This is the sheet that, stacked 21 mm high, forms the stator core of a 70 mm frameless motor.

- Outside: bonded into a housing bored 70.05 to 70.10 mm.
- Inside: a rotor of 28 poles, 49.92 mm over its magnets, needs at least 0.5 mm of air all round. The field's fundamental at the stator's bore is 0.92 T.
- Coils: 24, evenly spaced, one round each tooth. Each has two layers of nine turns, 0.65 mm over the enamel, on a 0.13 mm insulating coat. A needle 1.3 mm wide lays them from the bore.
- Jigs find the angle by a key 1.9 mm wide that reaches 0.6 mm in from the rim, in line with a tooth.
- Electrical frequency is 552 Hz at the rating and about 800 Hz unloaded.
- 600,000 sheets a year.

At 552 Hz the core needs thin, low-loss sheet, and 600,000 a year pays for a progressive die. I take M270-35A, 0.35 mm thick, so 60 sheets make 21 mm.

The outside is 70 mm and the bore 51, which leaves 0.54 mm of air over the magnets. A tooth gathers 0.92 × 2 × 25.5/14 × sin 105° = 3.2 T·mm; at 2.6 mm wide it runs at about 1.25 T. The teeth have parallel flanks, so both layers of a coil lie flat on them. The slots are 6.55 mm deep behind tips of 0.65, enough for nine turns and the coat, 5.98 mm in all. Their openings are 2 mm wide, which leaves the needle 0.22 on each side, even with the coat on their flanks.

That leaves a yoke of 2.3 mm, below 0.8 T. The key's groove, 2 wide and 0.7 deep, sits behind a tooth, where it doesn't narrow the yoke over a slot. Slot corners have a radius of 0.4 mm.

The part in build123d (millimetres):

```python
"""Lamination."""

import math
from build123d import *

STACK_D = 70  # goes into a housing bore 0.05 to 0.1 larger, against a shoulder 1 wide
BORE_D = 51
SHEET = 0.35
TEETH = 24
TOOTH_PITCH = 360 / TEETH
HALF_PITCH = math.radians(TOOTH_PITCH / 2)
TOOTH_W = 2.6  # 1.3 T unloaded, 1.65 T at peak torque
TOOTH_TIP = 0.65
YOKE = 2.3
SLOT_OPENING = 2
SLOT_CORNER_R = 0.4
SLOT_MOUTH = BORE_D / 2 + TOOTH_TIP
SLOT_FLOOR = STACK_D / 2 - YOKE
GROOVE_W, GROOVE_DEPTH, GROOVE_R = 2, 0.7, 0.2  # clocks the sheets, and keys the stack in its housing
GROOVE_AT = -30


def round_at(radius, angle, z=0):
    """A place on a circle, with x pointing outward."""
    return Rot(0, 0, angle) * Pos(radius, 0, z)


def slot_half_width(x, inset=0):
    """Half the width of a slot between parallel teeth, x from the axis along the slot's middle."""
    return x * math.tan(HALF_PITCH) - (TOOTH_W / 2 + inset) / math.cos(HALF_PITCH)


def slot_corners(inset=0):
    """The corners of a slot, with its flanks moved in by so much."""
    return [(x, side * slot_half_width(x, inset)) for x, side in ((SLOT_MOUTH, -1), (SLOT_FLOOR, -1), (SLOT_FLOOR, 1), (SLOT_MOUTH, 1))]


def slot_sketch():
    """One slot along +x, with its opening to the bore."""
    with BuildSketch() as slot:
        Polygon(*slot_corners(), align=None)
        fillet(slot.vertices(), SLOT_CORNER_R)
        with Locations((SLOT_MOUTH, 0)):
            Rectangle(4 * TOOTH_TIP, SLOT_OPENING)
    return slot.sketch


def groove_sketch():
    with BuildSketch() as groove:
        with Locations(round_at(STACK_D / 2, GROOVE_AT)):
            RectangleRounded(2 * GROOVE_DEPTH, GROOVE_W, GROOVE_R)
    return groove.sketch


slot, groove = slot_sketch(), groove_sketch()
with BuildPart() as lamination:
    with BuildSketch():
        Circle(STACK_D / 2)
        Circle(BORE_D / 2, mode=Mode.SUBTRACT)
        with PolarLocations(0, TEETH, TOOTH_PITCH / 2):
            add(slot, mode=Mode.SUBTRACT)
        add(groove, mode=Mode.SUBTRACT)
    extrude(amount=SHEET)

result = lamination.part
```
